- Large glowing ring on the outside of a ride-on robot's elbow.
- It covers a flat round face, 230 mm across, on a polyethylene shell.
- M4 threads sit flush in that face, four on a radius of 107 mm, at 45 degrees to the vertical.
- Behind it: a 100 mm hand hole in the middle, which must be covered but easy to reach; three 28 mm holes for a key, centred 74 to 82 mm from the middle, which must be covered too; and two lamp boards, 18 mm wide and 40 long, on a radius of 80 mm, one above and one below the middle, lying along the ring, each about 5 mm high with its screw.
- The light should spread round the ring, without bright dots.
- People brush past it; 0 to 40 °C, and the shell grows more than most materials.
- Quantity: 300 a year.

The shape is a shallow relief in a thin, translucent material, and 300 a year can be made without an injection tool. Tinted opal acrylic sheet is vacuum formed over a simple tool, then trimmed and drilled. The wall is 2.2 mm.

A raised ring, 62 to 98 mm from the centre on the tool, runs over the radius on which the lamps lie. It stands 32 mm high inside, so the light has a distance to spread before it reaches the surface, where the opal sheet scatters it and hides the LEDs. Two lamps don't light the whole ring, though: halfway between them it is 126 mm round to either, about four times the ring's height, and the ring stays dim there. Two more boards at those places would still leave four spots 63 mm from the nearest board, twice the ring's height. So the shell's designer is asked to put a 13 mm LED neon strip in place of the boards: half a metre of it, all the way round on the same radius, in snap-in clips whose 6 mm holes keep clear of the key holes. It glows along its whole length, and is unclipped where it crosses the key holes when they are needed. The strip stands about 15 mm high, and the ring is drawn to suit: it leaves 17 mm above the strip and about 10 mm on each side. The ring's flanks lean by 10 degrees, to release the tool and keep the sheet from thinning too much, and its top edges are rounded.

Inside the ring the sheet lies flat and closes the hand hole. The flange is 228 mm across. Four 5 mm holes give the M4 screws 0.5 mm all round. Over 20 K the shell outgrows the acrylic by less than 0.2 mm at each screw, so the lens isn't strained.

The model, in build123d:

```python
"""Ring lens."""

from math import cos, radians, sin, tan
from build123d import *

def circle_of(radius, count, first=45):
    return [(radius * cos(radians(first + 360 * k / count)), radius * sin(radians(first + 360 * k / count))) for k in range(count)]


LENS_T = 2.2
CLEAR = 5
RING_D = 228
RING_SCREWS = circle_of(107, 4)
RIDGE = (62, 98, 32)


def rounded_outline(outline, corner):
    """A sketch from a circle's radius, or from corners."""
    with BuildSketch() as sketch:
        if isinstance(outline, list):
            Polygon(*outline, align=None)
            fillet(sketch.vertices(), corner)
        else:
            Circle(outline)
    return sketch.sketch


def plate(outline, corner, thickness, *drilled):
    """A flat piece; drilled: (diameter, points)."""
    shape = rounded_outline(outline, corner)
    with BuildPart() as part:
        with BuildSketch():
            add(shape)
            for d, points in drilled:
                with Locations(*points):
                    Circle(d / 2, mode=Mode.SUBTRACT)
        extrude(amount=thickness)
    return part.part


DRAFT = 10


def formed(relief, outline, corner, wall, *drilled):
    """A sheet with a flat flange. relief(wall) gives the bosses, grown by that wall."""
    flange, outside, inside = plate(outline, corner, wall, *drilled), relief(wall), relief(0)
    with BuildPart() as part:
        add([flange, *outside])
        add(inside, mode=Mode.SUBTRACT)
    return part.part


def ring_relief(wall):
    (inner, outer, height), out, lean = RIDGE, wall / cos(radians(DRAFT)), tan(radians(DRAFT)) * (RIDGE[2] + wall)
    with BuildPart() as ridge:
        with BuildSketch(Plane.XZ) as section:
            Polygon((inner - out, 0), (outer + out, 0), (outer + out - lean, height + wall), (inner - out + lean, height + wall), align=None)
            fillet(section.vertices().group_by(Axis.Y)[-1], 8 + wall)
        revolve(axis=Axis.Z)
    return [ridge.part]


result = formed(ring_relief, RING_D / 2, 0, LENS_T, (CLEAR, RING_SCREWS))
```
